Front end block for an air cylinder, 1,000 a year. It closes the barrel, holds the rod's gland and admits air. Datum: its front face, on the centre line; z runs rearward.

- Gland: a flange 41.2 mm across and 9.4 mm long, then a 31.45 mm tail ending at z = 15.9 mm. The flange carries an O-ring and must float slightly.
- A retainer plate bears on the front face.
- A 25.4 mm rod passes through.
- Barrel tube: 50.8 mm bore, bearing at z = 38.1 mm, sealed by an O-ring of 1.78 mm cord.
- At full stroke a stop tube, 38.1 mm outside and 31.75 mm inside, both edges chamfered 0.5 mm, lands at z = 44.45 mm with 3.5 kN of thrust and a blow estimated at 9 kN.
- Four 5/16 in tie rods at ±23.37 mm both ways.
- A 1/4 NPT fitting on one side, centred at z = 22.2 mm; straight threads only.
- Air to 17.2 bar, indoors. The section stays within a 70 mm square.

The port and the gland's seat share the block's length, so the seat is kept to 9.5 mm. That leaves 6 mm of steel between it and the port's thread.

The seat is 41.275 mm across, which gives the flange 0.07 mm of float. A 30° lead, 1 mm long, eases its O-ring in. Behind the seat a 31.75 mm passage leaves about 3.2 mm all round the rod, and the port opens into this gap just behind the gland's tail.

A 50.68 mm boss enters the tube, centres it and carries the other O-ring. Its end takes the stop tube on about 239 mm²; thrust and blow together give 52 MPa.

The block is mild steel, sawn from 63.5 mm square bar, milled from both ends and the port side, and black oxided. The port is a straight 1/4-18 NPSC thread with 12 mm of full thread, so a taper fitting can wedge before it runs out.

CAD program (build123d, mm):

```python
"""Head."""

from math import radians, tan
from build123d import *

IN = 25.4
BORE = 2 * IN
EDGE = 0.4  # edge break
LEAD_IN = 0.5
PORT_THREAD = 13.45
SQUARE = 2.5 * IN
HEAD_L = 1.5 * IN
TIE_SPACING = 1.84 * IN  # NFPA pattern
TIE_HOLE, TIE_MOUTH = 8.4, 10  # countersunk at both ends, to find the standing rods
HEAD_PORT_SETBACK = 5 / 8 * IN
PORT_DRILL = 11.7  # 0.06 a side clear of the tight fitting's roots at the mouth; a taper tap takes 7/16 in
PORT_THREAD_L, PORT_MOUTH = 15.5, 14  # 12 of full thread, then the tap's lead
DRILL_POINT = 140  # degrees
GLAND_SEAT_D, GLAND_SEAT_L = 1.625 * IN, 3 / 8 * IN
SEAT_LEAD_L, SEAT_LEAD_ANGLE = 1, 30  # eases the gland's O-ring in
ROD_PASSAGE_D = 1.25 * IN
BOSS_D, BOSS_L = BORE - 0.12, 1 / 4 * IN  # centres the tube by its bore, and carries its O-ring
BOSS_RING_Z = 3.4  # from the face that the tube bears on
RING_DEPTH, RING_WIDTH = 1.35, 2.4  # 24% squeeze, 77% fill
BOSS_GROOVE_D = BORE - 2 * RING_DEPTH
HEAD_PORT_X = HEAD_L - HEAD_PORT_SETBACK
CORNERS = [(sx * TIE_SPACING / 2, sy * TIE_SPACING / 2) for sx in (-1, 1) for sy in (-1, 1)]
UP = (Align.CENTER, Align.CENTER, Align.MIN)


def half_section(*points):
    """A closed outline of (radius, z) points, to be revolved about z."""
    with BuildSketch(Plane.XZ) as outline:
        Polygon(*points, align=None)
    return outline.sketch


def point_length(d):
    return d / 2 / tan(radians(DRILL_POINT / 2))


def round_edges(part, d, z):
    """The circles of diameter d at height z."""
    return [e for e in part.edges().filter_by(GeomType.CIRCLE) if abs(e.radius - d / 2) < 1e-3 and abs(e.arc_center.Z - z) < 1e-3]


def end_block(side, length, corner=0):
    """A square block with broken edges and the four countersunk tie-rod holes."""
    with BuildPart() as block:
        Box(side, side, length, align=UP)
        if corner:
            chamfer(block.edges().filter_by(Axis.Z), corner)
        chamfer(block.edges().filter_by(Plane.XY), EDGE)
        with Locations(*CORNERS):
            Hole(TIE_HOLE / 2)
        chamfer(round_edges(block, TIE_HOLE, 0) + round_edges(block, TIE_HOLE, length), (TIE_MOUTH - TIE_HOLE) / 2)
    return block.part


def tube_boss(z, way):
    """The boss that enters the tube, with its O-ring's groove and lead-in, rising from z along way."""
    rim, floor, near, far = BOSS_D / 2, BOSS_GROOVE_D / 2, BOSS_RING_Z - RING_WIDTH / 2, BOSS_RING_Z + RING_WIDTH / 2
    outline = [(0, 0), (rim, 0), (rim, near), (floor, near), (floor, far), (rim, far), (rim, BOSS_L - LEAD_IN), (rim - LEAD_IN, BOSS_L), (0, BOSS_L)]
    return half_section(*[(r, z + way * rise) for r, rise in outline][::way])


def port(z):
    """A countersunk 1/4 in pipe port in the -y face, drilled on to the centre line."""
    with BuildPart() as hole:
        with BuildSketch(Plane.XY.offset(z)):
            face, sink = -SQUARE / 2, (PORT_MOUTH - PORT_THREAD) / 2
            Polygon((0, face), (PORT_MOUTH / 2, face), (PORT_THREAD / 2, face + sink), (PORT_THREAD / 2, face + PORT_THREAD_L),
                    (PORT_DRILL / 2, face + PORT_THREAD_L), (PORT_DRILL / 2, 0), (0, point_length(PORT_DRILL)), align=None)
        revolve(axis=Axis((0, 0, z), (0, 1, 0)))
    return hole.part


with BuildPart() as head:
    add(end_block(SQUARE, HEAD_L))
    revolve(tube_boss(HEAD_L, 1), Axis.Z)
    Hole(ROD_PASSAGE_D / 2)
    seat, lead = GLAND_SEAT_D / 2, SEAT_LEAD_L * tan(radians(SEAT_LEAD_ANGLE))
    revolve(half_section((0, 0), (seat + lead, 0), (seat, SEAT_LEAD_L), (seat, GLAND_SEAT_L), (0, GLAND_SEAT_L)), Axis.Z, mode=Mode.SUBTRACT)
    chamfer(round_edges(head, ROD_PASSAGE_D, GLAND_SEAT_L) + round_edges(head, ROD_PASSAGE_D, HEAD_L + BOSS_L), LEAD_IN)
    add(port(HEAD_PORT_X), mode=Mode.SUBTRACT)

result = head.part
```
